Fur cover for one hind leg of a plush walking dog. Heights are from the underside of the leg's plastic paw, sideways sizes from the dog's middle plane, lengths from the leg's upright centre line.

- Leg: inner face at 19.8 mm, 12 mm deep outward; the paw reaches 8 mm ahead and 9 mm behind.
- A flat knit panel on the inner face and a flat knit sole under the paw are sewn to this cover's edges.
- The body coat hangs down to about 24 mm. The cover is sewn to it, and no plastic may show between them as the leg rocks 16° each way.
- The leg should look like a plump puppy's, with a paw that points forward.
- Pink hair; 200,000 a year.

No plastic may show while the leg rocks, so the cover runs up to 34 mm, about 10 mm inside the coat's lower edge.

It is pile fabric stretched over a form and trimmed in three flat planes: at the inner face, under the paw and at the top. The first two edges are flat, so the panel and the sole can be simple cut pieces.

The plumpness comes from the fur's shape. Under the locks it stands up to 42 mm from the middle plane, 10 mm beyond the plastic. Just above the floor it bulges 13 mm forward, which makes the paw, and then draws in to the sole.

The locks are short, 9 mm long and 3.6 mm wide, and lie downwards. The fabric behind them is 0.3 mm thick, so it folds where the leg meets the coat.

The part in build123d (millimetres):

```python
"""Left rear sleeve."""

import functools
import math
import random
from bisect import bisect
from collections import defaultdict
from itertools import accumulate
from build123d import *

LEG_X = 19.8
CLOTH = 0.3
LOCK_SHARE = 0.85
EAR = [(0, -3, 8, -21, -11, 2, 0), (-4, -5, 16, -29, -3, 2.2, 3), (-16, -6, 22, -32, 9, 2.4, 4), (-31, -6, 21, -31, 20, 2.5, 4), (-47, -5, 17, -27, 31, 2.4, 4),
       (-65, -4, 13, -20, 41, 2.3, 4), (-76, -3, 11, -16, 42, 2.2, 4), (-85, -3, 9, -13, 34, 2.2, 5), (-93, -3, 6, -11, 18, 2.1, 5), (-99, -3, 3, -6, -1, 2, 4)]
HOOD = [(-33.5, -25.5, 25.5, 65, 118.5, 2.4, 2), (-26, -29, 29, 56, 126, 2.6, 4), (-18, -30, 30, 50, 131, 2.8, 4), (-2, -32, 32, 42, 130, 2.8, 4), (14, -32, 32, 40, 122, 2.8, 3.5),
        (24, -30, 30, 42, 112, 2.6, 3.5), (29, -21, 21, 52, 99, 2.4, 2.5), (31, -5, 5, 74, 86, 2, 2)]
FRINGE = [(-12, -20, 20, -7, 2, 2.5, -4), (-9, -30, 30, -8, 5, 2.6, -4), (-3, -34, 34, -8, 9, 2.7, -4), (2, -35, 35, -8, 10.5, 2.8, 4),
          (12, -33, 33, -8, 8, 2.8, 4), (20, -18, 18, -8, 2, 2.4, 3)]
HEM_Z, HOOD_Z, SEAM_Y = 25.5, 67, 30
CHEST = [(66.5, -31, 31, -24, 60, 3.4, 3), (58, -35, 35, -26, 62, 3.3, 4), (46, -39, 39, -27.5, 66, 3.2, 4.5), (35, -39, 39, -27, 68, 3.4, 4), (HEM_Z, -35, 35, -25.5, 68, 3.6, 3)]
BACK = [(SEAM_Y - 1, -38, 38, 8, 80.5, 3, 3), (50, -38, 38, 6, 80, 2.9, 3.5), (64, -39, 39, 2, 80.5, 2.8, 3.5), (76, -39, 39, -2, 87, 2.3, 3.5),
        (85, -34, 34, -4, 76, 2.6, 3.5), (92, -24, 24, 0, 64, 2.6, 3), (95, -7, 7, 22, 42, 2, 2)]
RUMP_Z = 83.5
FRONT_SLEEVE = [(29, 14, 39, -10, 12, 2.6, 3), (24, 16, 41, -11, 14, 2.5, 3.5), (15, 16, 41, -12, 14, 2.5, 3.5), (6, 15, 42, -15.5, 14, 2.6, 3.5), (0, 13, 37, -12, 10, 3, 2)]
REAR_SLEEVE = [(34, 14, 38, -10, 12, 2.6, 3), (26, 15, 41, -11, 15, 2.5, 3.5), (15, 16, 41, -10, 16, 2.5, 3.5), (6, 15, 42, -13, 16, 2.6, 3.5), (0, 13, 37, -10, 11, 3, 2)]
POM = [(-15, -12, 12, -11, 11, 2, 2), (-9, -16, 16, -15, 15, 2, 4), (0, -18, 18, -16, 16, 2, 5), (8, -15, 15, -13, 13, 2, 5), (13, -3, 3, -3, 3, 2, 4)]
LONG_LOCK, LOCK, SHORT_LOCK, POM_LOCK = (4, 15), (3.8, 12), (3.6, 9), (3.8, 7)  # width, length


def between(rows, step, sizes=4):
    """Rows at even steps along the outline, on curves that pass through the given ones and never overshoot them."""
    gaps = [math.hypot(b[0] - a[0], math.dist(a[1:1 + sizes], b[1:1 + sizes]) / math.sqrt(sizes)) for a, b in zip(rows, rows[1:])]
    rates = [[(v - u) / h for u, v in zip(a, b)] for a, b, h in zip(rows, rows[1:], gaps)]
    slopes = [rates[0], *([2 * p * q / (p + q) if p * q > 0 else 0 for p, q in zip(a, b)] for a, b in zip(rates, rates[1:])), rates[-1]]
    run = [0, *accumulate(gaps)]
    count, out = round(run[-1] / step), []
    for i in range(count + 1):
        k = min(bisect(run, run[-1] * i / count) - 1, len(gaps) - 1)
        t, h = (run[-1] * i / count - run[k]) / gaps[k], gaps[k]
        out.append([(1 + 2 * t) * (1 - t) ** 2 * a + t * (1 - t) ** 2 * h * p + t * t * (3 - 2 * t) * b + t * t * (t - 1) * h * q
                    for a, b, p, q in zip(rows[k], rows[k + 1], slopes[k], slopes[k + 1])])
    return out


def ring(row, along):
    """A fur row's outline: the point at any share of its girth, and the girth."""
    s, a0, a1, b0, b1, full = row[:6]
    fine = []
    for k in range(121):
        c, d = math.sin(k * math.pi / 60), -math.cos(k * math.pi / 60)
        r = (abs(c) ** full + abs(d) ** full) ** (-1 / full)
        a, b = (a0 + a1 + (a1 - a0) * r * c) / 2, (b0 + b1 + (b1 - b0) * r * d) / 2
        fine.append(Vector(a, b, s) if along == "z" else Vector(a, s, b))
    run = [0, *accumulate((q - p).length for p, q in zip(fine, fine[1:]))]

    def at(share):
        k = min(bisect(run, share % 1 * run[-1]) - 1, 119)
        return fine[k] + (fine[k + 1] - fine[k]) * ((share % 1 * run[-1] - run[k]) / (run[k + 1] - run[k]))
    return at, run[-1]


def lattice(rows, along, lock, chance):
    """The closed bag through the rows, in staggered tiers of lock-sized diamonds: points, triangles, and each tier's pile and points."""
    rows = between(rows, lock[1] / 2)
    rings, points, tiers, facets = [ring(row, along) for row in rows], [], [], []
    for j, (at, girth) in enumerate(rings):
        count, tier = max(6, round(girth / lock[0])), []
        for i in range(count):
            share = (i + j % 2 / 2 + chance.uniform(-0.15, 0.15)) / count
            slip = chance.uniform(-0.25, 0.25) * min(1, abs(rows[j][6]) / 3) if 0 < j < len(rows) - 1 else 0
            tier.append((share, len(points)))
            points.append(at(share) + (rings[j + (slip > 0) - (slip < 0)][0](share) - at(share)) * abs(slip))
        tiers.append(tier)
    for a, b in zip(tiers, tiers[1:]):
        a, b = (tier + [(tier[0][0] + 1, tier[0][1])] for tier in (a, b))
        while len(a) + len(b) > 2:
            step = a if len(b) == 1 or len(a) > 1 and a[0][0] + a[1][0] < b[0][0] + b[1][0] else b
            facets.append((a[0][1], b[0][1], step[1][1]))
            del step[0]
    tiers = [[v for _, v in tier] for tier in tiers]
    for end in (tiers[0], tiers[-1][::-1]):
        facets += [(len(points), p, q) for p, q in zip(end, end[1:] + end[:1])]
        points.append(sum((points[v] for v in end), Vector()) / len(end))
    if sum(points[a].dot(points[b].cross(points[c])) for a, b, c in facets) < 0:
        facets = [f[::-1] for f in facets]
    return points, facets, [(row[6], tier) for row, tier in zip(rows, tiers)]


def backing(points, facets, hems=()):
    """The step from the back of the cloth to its face where these facets meet (along the hems, if it lies on any), and the least thickness that this leaves."""
    normals = [(points[b] - points[a]).cross(points[c] - points[a]).normalized() for a, b, c in facets]
    normals = [tuple(n - sum((h * h.dot(n) for h in hems), Vector())) for n in normals]
    step = [CLOTH * sum(c) / len(normals) for c in zip(*normals)]
    for n in normals * 40:
        depth = step[0] * n[0] + step[1] * n[1] + step[2] * n[2]
        step = [a + b * (min(max(depth, CLOTH), 1.6 * CLOTH) - depth) for a, b in zip(step, n)]
    depths = [Vector(step).dot(Vector(n)) for n in normals]
    scaled = min(1, 1.6 * CLOTH / max(depths))
    return Vector(step) * scaled, min(depths) * scaled


def plush(rows, along, lock, hems, seed=1):
    """Fur through rows, trimmed at the hems (planes that face the cloth): the points of its face and of its back, its facets, and those trimmed off.
    The locks lie the way the rows run."""
    chance = random.Random(seed)
    points, facets, tiers = lattice(rows, along, lock, chance)
    inside = lambda p, hem: (p - hem.origin).dot(hem.z_dir)
    for hem in hems:
        points = [p - hem.z_dir * inside(p, hem) if abs(inside(p, hem)) < 1.2 else p for p in points]
    meet = defaultdict(set)

    def swap(old, new):
        for f in [*old, *new]:
            for v in f:
                meet[v] ^= {f}
    swap([], facets)
    for pile, tier in tiers[1:-1]:
        for left, right in zip(tier, tier[1:] + tier[:1]):
            old = sorted(meet[left] & meet[right], key=lambda f: f[f.index(left) - 1] != right)
            corners = [left, sum(old[0]) - left - right, right, sum(old[1]) - left - right]
            a, b, c, d = (points[v] for v in corners)
            normal = (c - a).cross(d - b).normalized()
            high = abs(pile) * chance.uniform(0.5, 1)
            end = points[max(corners[1::2], key=lambda v: v * pile)]
            lie = (end - (a + c) / 2) * chance.uniform(0.8, 1.4) + (c - a) * chance.uniform(-0.15, 0.15)
            new = [(p, q, len(points)) for p, q in zip(corners, corners[1:] + corners[:1])]
            for size in (1, 0.7) * (chance.random() < LOCK_SHARE and high > 0.8):  # a lock that crowds its neighbours is cut shorter, or left off
                points.append((a + c) / 2 + (lie + normal * high) * size)
                if all(inside(p, hem) > -0.01 and inside(points[-1], hem) > 0.5 for p in (a, b, c, d) for hem in hems):
                    swap(old, new)
                    if all(backing(points, meet[v])[1] > CLOTH / 2 for v in [*corners, len(points) - 1]):
                        break
                    swap(new, old)
                points.pop()
    for hem in hems:
        side = [inside(p, hem) for p in points]
        for p, q in sorted({(p, q) for fs in meet.values() for f in fs for p in f for q in f if side[p] > 0.01 and side[q] < -0.01}):
            old = meet[p] & meet[q]
            swap(old, [tuple(len(points) if v == gone else v for v in f) for f in old for gone in (p, q)])
            points.append(points[p] + (points[q] - points[p]) * (side[p] / (side[p] - side[q])))
    facets = {f for fs in meet.values() for f in fs}
    kept = {f for f in facets if all(max(inside(points[v], hem) for v in f) > 0.01 for hem in hems)}
    back = [p - backing(points, meet[v] & kept, [h.z_dir for h in hems if inside(p, h) < 0.01])[0] if meet[v] & kept else p for v, p in enumerate(points)]
    return points, back, sorted(kept), sorted(facets - kept)


def hem_edges(facets):
    edges = {(f[k - 1], f[k]) for f in facets for k in range(3)}
    return sorted((p, q) for p, q in edges if (q, p) not in edges)


def facet(*corners):
    return Face(Wire.make_polygon(corners))


def pelt(face, back, facets, trimmed):
    """The solid between the face and the back of a piece of fur."""
    sides = [facet(*(side[v] for v in f)) for side in (face, back) for f in facets]
    return Solid(Shell(sides + [facet(face[p], face[q], back[q], back[p]) for p, q in hem_edges(facets)]))


def hem(**at):
    """The plane at x, y or z that keeps what lies beyond it; x_to, y_to and z_to keep what lies before."""
    (name, value), = at.items()
    plane = {"x": Plane.YZ, "y": Plane.ZX, "z": Plane.XY}[name[0]].offset(value)
    return -plane if name.endswith("_to") else plane


FUR = {"chest": (CHEST, "z", LOCK, [hem(z=HEM_Z), hem(z_to=CHEST[0][0]), hem(y_to=SEAM_Y + 1)]),
       "back": (BACK, "y", LOCK, [hem(z=HEM_Z), hem(y=BACK[0][0]), hem(z_to=RUMP_Z)], 17),
       "hood": (HOOD, "y", LOCK, [hem(y=HOOD[0][0]), hem(z=HOOD_Z)], 67),
       "fringe": (FRINGE, "y", SHORT_LOCK, [hem(z=0)], 5),
       "ear": (EAR, "z", LONG_LOCK, [hem(x=0)]),
       "front sleeve": (FRONT_SLEEVE, "z", SHORT_LOCK, [hem(x=LEG_X), hem(z=0), hem(z_to=FRONT_SLEEVE[0][0])], 2),
       "rear sleeve": (REAR_SLEEVE, "z", SHORT_LOCK, [hem(x=LEG_X), hem(z=0), hem(z_to=REAR_SLEEVE[0][0])]),
       "pom-pom": (POM, "z", POM_LOCK, [hem(z=POM[0][0])])}


@functools.cache
def fur(name):
    return plush(*FUR[name])


@functools.cache
def fur_solid(name):
    return pelt(*fur(name))


name = "rear sleeve"
left = True

with BuildPart() as piece:
    add(fur_solid(name) if left else fur_solid(name).mirror(Plane.YZ))

result = piece.part
```
